Blots are imaged on a loose shelf that is stowed upright on the inside of the imager's door. This part holds it there while the door swings through 120 degrees.

- It mounts on the door's flat liner, 1.5 mm sheet of 5052 aluminium. Depths are from the liner's face, heights from the bench.
- The shelf weighs 0.2 kg. Its lowest 47 mm is 254 mm wide and 10 mm thick; above that it widens to 290 mm. Its lower edge stands 40 mm high.
- A lift of 34 mm must free it.
- A hand may push it down with 30 N.
- With the door shut, the sample table's front is 15.5 mm deep, and 14 mm above a height of 75 mm.
- Screw heads on the liner begin 146.7 mm from the middle, and a foam seal lies below a height of 32 mm.
- The shelf may come back wet with water or 70% ethanol.
- 600 a year.

A shallow pocket open at the top lets the shelf drop in and lift out by hand. It is folded from 1.5 mm 5052-H32, the liner's own alloy, so it can be spot welded on, and is painted black.

Inside it is 256 mm wide and 11.7 mm deep. That gives the shelf 1 mm at each end and 1.7 mm in thickness. The front stands 33 mm above the floor, so a 34 mm lift clears it, and it ends well below the shelf's wider part.

The pocket's outer face is 13.2 mm from the liner, which leaves 2.3 mm to the table when the door is shut. Its top, 73 mm high, stays under the table's overhang.

The floor is folded in from the front. If 30 N lands on just 30 mm of its free edge, 11 mm from the fold, the stress is 330 / (30 x 1.5² / 6) = 29 MPa. Ears at both ends take the welds and stop 5 mm short of the screw heads.

CAD program (FreeCAD, mm):

```python
"""Shelf pocket. The liner's face is at x = LINER, 28.5 mm, and depths run from it along +x; heights are z, from the bench."""

import math
import FreeCAD as App
import Part
from FreeCAD import Vector

SIDES = (-1, 1)
T = 1.5
DOOR_RIM = 27
LINER = DOOR_RIM + T
SHELF = (254, 170, 10)
POCKET_Z = (40, 73)


def prism(normal, corners, start, end):
    """An outline of corners (point, radius), square where rounded and sharp at the first, extruded along the normal."""
    first = pen = corners[0][0]
    edges = []
    for (before, _), (corner, radius), (after, _) in zip(corners, corners[1:], corners[2:] + corners[:1]):
        if radius:
            a = (before - corner).normalize() * radius
            b = (after - corner).normalize() * radius
            middle = corner + (a + b) * (1 - math.sqrt(0.5))
            edges.append(Part.LineSegment(pen, corner + a).toShape())
            edges.append(Part.Arc(corner + a, middle, corner + b).toShape())
            pen = corner + b
        else:
            edges.append(Part.LineSegment(pen, corner).toShape())
            pen = corner
    edges.append(Part.LineSegment(pen, first).toShape())
    outline = Part.Face(Part.Wire(edges))
    return outline.translated(normal * start).extrude(normal * (end - start))


def bent(normal, points, start, end, t=T):
    """Sheet along a centre line, bent at an inner radius of one thickness, from start to end along the normal."""
    normals = [normal.cross(q - p).normalize() for p, q in zip(points, points[1:])]
    faces = {s: [] for s in SIDES}
    for i, point in enumerate(points):
        a, b = normals[max(i - 1, 0)], normals[min(i, len(normals) - 1)]
        turn = a.cross(b).dot(normal)
        for s, corners in faces.items():
            corner = point + (a + b) * (s * t / 2 / (1 + a.dot(b)))
            if i in (0, len(points) - 1):
                radius = 0
            else:
                radius = t if s * turn > 0 else 2 * t
            corners.append((corner, radius))
    return prism(normal, faces[1] + faces[-1][::-1], start, end)


mid, face, side = LINER + T / 2, LINER + SHELF[2] + 1.7 + T / 2, SHELF[0] / 2 + 1 + T / 2
pocket = bent(
    Vector(0, 0, 1),
    [
        Vector(mid, -side - 13, 0),
        Vector(mid, -side, 0),
        Vector(face, -side, 0),
        Vector(face, side, 0),
        Vector(mid, side, 0),
        Vector(mid, side + 13, 0),
    ],
    POCKET_Z[0] + 2,
    POCKET_Z[1],
)
floor = bent(
    Vector(0, -1, 0),
    [
        Vector(face, 0, POCKET_Z[0] + 10),
        Vector(face, 0, POCKET_Z[0] - T / 2),
        Vector(LINER + 0.5, 0, POCKET_Z[0] - T / 2),
    ],
    4 - side,
    side - 4,
)

result = pocket.fuse(floor).removeSplitter()
Part.show(result)
```
